The electrical equipment of a machine, about 12 kg with components on both faces, hangs on this upright part, which also earths it. With the datum on the floor sheet, midway between two floor beams and in the plane of an upper beam's side, the floor beams take M6 slot nuts 87.5 mm to either side, under holes in the floor sheet 25 mm out from that plane, away from the upper beam, and the upper beam takes them along a line 691 mm up; frame posts leave 496 mm of width, and a gas box begins 713.5 mm up. The largest unit, a 5.5 kg power supply, goes on the back with M5 screws on a 340 × 124 mm pattern centred 22 mm rearward and 483.5 mm up, seven cable bundles must cross from face to face, and 30 are built yearly.

A flat sheet with one fold meets all of this, and with so many holes the laser is the natural tool. I use galvanised steel, 2 mm thick: its bare zinc conducts, so earth screws need no paint removed.

The plate is 470 mm wide and 708.5 mm high, inside the posts and 5 mm under the gas box. Its lower edge folds into a 40 mm foot with two holes over the floor beams. Two more holes, 691 mm up, meet the upper beam. The foot carries the weight; the upper screws keep the plate upright.

Components are fixed into self-clinching nuts and standoffs, so each can be unscrewed from its own side without holding a nut behind. The laser cuts their holes to size. Seven 40 mm holes take grommets for the cable bundles, and pairs of 5 mm holes let cable ties pass through the sheet.

The part in build123d (millimetres):

```python
"""Mounting plate. x points out of its face, y rearward, z up.

The origin lies on the floor sheet, in the plane of the plate's back and in the middle of its width: 2 mm rearward of the brief's datum.
Places of rows, ducts, units and holes are counted from the machine's origin, from which the brief's datum is (320, 328, 146.5).
"""

from build123d import *

O, X, Y, Z = Vector(0, 0, 0), Vector(1, 0, 0), Vector(0, 1, 0), Vector(0, 0, 1)
SIDES = (-1, 1)
CLEAR = {3: 3.4, 4: 4.5, 5: 5.5, 6: 6.6, 8: 9}
CLINCH = {3: (4.2, 6.3, 1.5), 4: (5.4, 7.9, 2), 5: (6.4, 8.7, 2)}  # self-clinching nuts: the hole in the sheet, the body across and high
SHEET = 1.5  # the floor sheet under the foot; this plate and its inside bend radius are PLATE_THICK
FRAME_TOP = 1575
FRAME_Y = 656
CENTRE_Y = FRAME_Y / 2
CASTOR_H = 88
CASTOR_PLATE = 12
BASE_Z = CASTOR_H + CASTOR_PLATE
RAIL = 45
DECK_Z = BASE_Z + RAIL
MID_AXIS = (BASE_Z + FRAME_TOP) / 2
MID_TOP = MID_AXIS + RAIL / 2
PUMP_FEET = (375, 175)
PLATE_X, PLATE_Y, PLATE_THICK = 320, (95, 565), 2
PLATE_SCREW_Y, PLATE_FOOT = (130, 530), 40
DIN_ROWS = [(348, 505, 390), (385, 315, 350)]  # middle y, z, length
DUCT_LONG = 400
DUCT_SHORT = 300
DUCT_START = 150
DUCTS = {600: DUCT_LONG, 410: DUCT_LONG, 220: DUCT_SHORT}  # z: length
RISER_AT, RISER = (125, 410), 420
SUPPLY_AT = (350, 630)
SUPPLY_HOLES = (340, 124)
MAINS_FILTER_AT = (178, 315)
MAINS_FILTER_HOLES = (40, 124)
BOARD_AT = (350, 695)
STANDOFF_D = 5.4
BOARD_HOLES = [(x, s * 27) for x in (-188, -94, 0, 94, 188) for s in SIDES]
PLATE_EARTHS, RETURN_EARTH = [(125, 670), (125, 725)], (335, 785)  # (y, z): on its face, and on its back
GROMMET, LOOM_Z, POWER_Z, POWER_Y = 40, 780, 242, (480, 532)  # holes in the mounting plate
TIE_HOLE, TIE_BRIDGE = 5, 12
PLATE_TIES = {"X1": (455, 380, Z), "X2": (487, 380, Z), "X3": (520, 380, Z), "X4": (550, 380, Z),  # y, z and the cable's way, on the mounting plate's back
              "edge": (550, 628, Z), "rear": (480, 742, Y), "centre": (348, 742, Y), "front": (216, 742, Y)}
FIELD_PLUGS = {  # the interface board's plugs and the net on each pin: along its upper edge, from the front
    "J1": "STOP_A0 STOP_A1 STOP_B0 STOP_B1 GUARD_A0 GUARD_A1 GUARD_B0 GUARD_B1 +24V_FIELD GND DOOR +24V_PC GND TUBE_COOL COIL_A SCREEN",
    "J2": "VENT GND PHOTO GND REFLECTED GND VACUUM TUBE_COOL +24V_FANS GND +24V_GUARD VACUUM GENERATOR_B COIL_B SCREEN",
    "J3": "GAS1 GND GAS2 GND GAS3 GND GAS4 GND GAS5 GND VACUUM EXTRACTED",
    "J4": "+24V_FIELD GND SET1 FLOW1 GND +24V_FIELD GND SET2 FLOW2 GND +24V_FIELD GND SET3 FLOW3 GND SCREEN",
    "J5": "+24V_FIELD GND PRESSURE GND +24V_FANS GND RED AMBER GREEN GND PILOT GND +24V_FIELD AIR SCREEN",
    "J6": "GUARD_A1 GUARD_A2 GUARD_B1 GUARD_B2 GUARD_A2 GUARD_A3 GUARD_B2 GUARD_B3 GUARD_A3 GUARD_A4 GUARD_B3 GUARD_B4",
    "J7": "MOTOR_A MOTOR_B +5V GND TRACK_A TRACK_B POWER_SET POWER GND HV_ON HV_FAULT GND SCREEN",
}
CABINET_PLUGS = {  # along its lower edge
    "J8": "+24V GND SCREEN +24V_STOP",
    "J9": "+24V_PLC GND STOP_A0 STOP_A1 STOP_B0 STOP_B1 +24V_PLC GND GUARD_A0 GUARD_A4 GUARD_B0 GUARD_B4",
    "J10": "+24V_PLC GND FLOW1 FLOW2 FLOW3 PRESSURE SET1 SET2 +24V_PLC GND LIGHT REFLECTED POWER WARMTH SET3 POWER_SET",
    "J11": "+24V_RUN GND VENT PILOT CALL1 CALL2 CALL3 GAS4 CALL5 +24V_GUARD GENERATOR_B COIL_A COIL_B",
    "J12": "+24V_PLC GND DOOR AIR COUNT_A COUNT_B HV_FAULT RED AMBER GREEN FORWARD REVERSE HV_ON +24V_GUARD VACUUM GAS_PERMIT",
}
CABINET_PLUG_X = (-168, -125, -57, 23, 123)
END_PLUGS = {"J13": "+24V_WALLS GND +24V_WALLS GND GAS_PERMIT EXTRACTED"}  # on its rear end
NETS = {ref: pins.split() for ref, pins in {**FIELD_PLUGS, **CABINET_PLUGS, **END_PLUGS}.items()}


def spot(at, way=Z, across=None):
    """A place whose z lies along way and whose x lies along across."""
    way = Vector(way)
    return Location(Plane(Vector(at), x_dir=across if across is not None else Y if abs(way.X) > 0.9 else X, z_dir=way))


def about(origin):
    """Lets a piece's features be given where they lie in the machine."""
    return Locations(-Vector(origin))


def corners_of(size, at=(0, 0, 0), way=Z):
    return [(spot(at, way) * Pos(s * size[0] / 2, t * size[1] / 2)).position for s in SIDES for t in SIDES]


def pair_of(apart, at, along):
    return [Vector(at) + along * (s * apart / 2) for s in SIDES]


def span(middle, size):
    return middle - size / 2, middle + size / 2


def mean(ends):
    return (ends[0] + ends[1]) / 2


def extent(ends):
    return abs(ends[1] - ends[0])


def block(xs, ys, zs, mode=Mode.ADD, r=0, along=Axis.Z):
    """A box between limits; a single number is a centred size. r rounds the edges along one axis."""
    limits = [v if isinstance(v, tuple) else span(0, v) for v in (xs, ys, zs)]
    with BuildPart(mode=Mode.PRIVATE) as box:
        with Locations(tuple(map(mean, limits))):
            Box(*map(extent, limits))
        if r:
            fillet(box.edges().filter_by(along), r)
    add(box.part, mode=mode)


def boss(d, at, way, long, mode=Mode.ADD):
    with Locations(*[spot(p, way) for p in (at if isinstance(at, list) else [at])]):
        Cylinder(d / 2, long, align=(Align.CENTER, Align.CENTER, Align.MIN), mode=mode)


def holes(d, at, way, deep):
    boss(d, at, way, deep, Mode.SUBTRACT)


def fold(at, out, up, long, high, t=SHEET, r=SHEET, ears=0, end_break=0):
    """A flange bent up by 90 degrees. at: the middle of the line where the bend leaves the sheet's outer face; ears widen the leg past the bend."""
    with BuildSketch(Plane(Vector(at), x_dir=out, z_dir=out.cross(up)), mode=Mode.PRIVATE) as bend:
        with Locations((0, r + t)):
            Circle(r + t)
            Circle(r, mode=Mode.SUBTRACT)
        Rectangle(r + t, r + t, align=Align.MIN, mode=Mode.INTERSECT)
    with BuildSketch(Plane(Vector(at), x_dir=out, z_dir=out.cross(up)), mode=Mode.PRIVATE) as leg:
        with Locations((r, r + t)):
            Rectangle(t, high - r - t, align=Align.MIN)
    extrude(bend.sketch, long / 2, both=True)
    with BuildPart(mode=Mode.PRIVATE) as flange:
        extrude(leg.sketch, long / 2 + ears, both=True)
        if end_break:
            chamfer(flange.edges().filter_by(Axis(O, up)), end_break)
    add(flange.part)


PLATE_FOOT_SCREWS = pair_of(PUMP_FEET[1], (PLATE_X + PLATE_FOOT - 15, CENTRE_Y, DECK_Z), Y)
PLATE_AT = Vector(PLATE_X, mean(PLATE_Y), DECK_Z + SHEET)
PLATE_FACE = PLATE_X + PLATE_THICK
DIN_SCREWS = [q for y, z, long in DIN_ROWS for q in pair_of(long - 16, (PLATE_FACE, y, z), Y)]
WAY_SCREWS = [q for z, long in DUCTS.items() for q in pair_of(long - 60, (PLATE_FACE, DUCT_START + long / 2, z), Y)] + pair_of(RISER - 60, (PLATE_FACE, *RISER_AT), Z)
FILTER_SCREWS = corners_of(MAINS_FILTER_HOLES, (PLATE_FACE, *MAINS_FILTER_AT), X)
BOARD_SCREWS = [Vector(PLATE_FACE, *BOARD_AT) + (0, *q) for q in BOARD_HOLES]


def plug_pitch(ref):
    return 5.08 if ref == "J8" else 3.81


def plug_x(ref):
    """The middle of a plug along the board: the upper ones stand side by side, the lower ones over their devices."""
    if ref in CABINET_PLUGS:
        return dict(zip(CABINET_PLUGS, CABINET_PLUG_X))[ref]
    widths, k = [len(NETS[r]) * plug_pitch(r) + 4.2 for r in FIELD_PLUGS], list(FIELD_PLUGS).index(ref)
    return round(sum(widths[:k]) + (widths[k] - sum(widths)) / 2)


LOOM_Y = {ref: BOARD_AT[0] + plug_x(ref) for ref in ("J1", "J2", "J5", "J6", "J7")}
GROMMETS = [Vector(PLATE_FACE, y, LOOM_Z) for y in LOOM_Y.values()] + [Vector(PLATE_FACE, y, POWER_Z) for y in POWER_Y]

t = PLATE_THICK
with BuildPart() as p:
    block((0, t), extent(PLATE_Y), (2 * t, MID_TOP - 5 - PLATE_AT.Z))
    fold((0, 0, 2 * t), -Z, X, extent(PLATE_Y), PLATE_FOOT, t, t)
    with about(PLATE_AT):
        holes(CLEAR[6], PLATE_FOOT_SCREWS, Z, 2 * t)
        holes(CLEAR[6], [(PLATE_FACE, y, MID_AXIS) for y in PLATE_SCREW_Y], -X, t)
        holes(CLINCH[4][0], DIN_SCREWS + WAY_SCREWS + FILTER_SCREWS, -X, t)
        holes(CLINCH[5][0], corners_of(SUPPLY_HOLES, (PLATE_FACE, *SUPPLY_AT), X), -X, t)
        holes(STANDOFF_D, BOARD_SCREWS, -X, t)
        holes(GROMMET, GROMMETS, -X, t)
        holes(TIE_HOLE, [q for y, z, way in PLATE_TIES.values() for q in pair_of(TIE_BRIDGE, (PLATE_FACE, y, z), way.cross(X))], -X, t)
        holes(CLEAR[6], [(PLATE_FACE, *q) for q in (*PLATE_EARTHS, RETURN_EARTH)], -X, t)

result = p.part
```
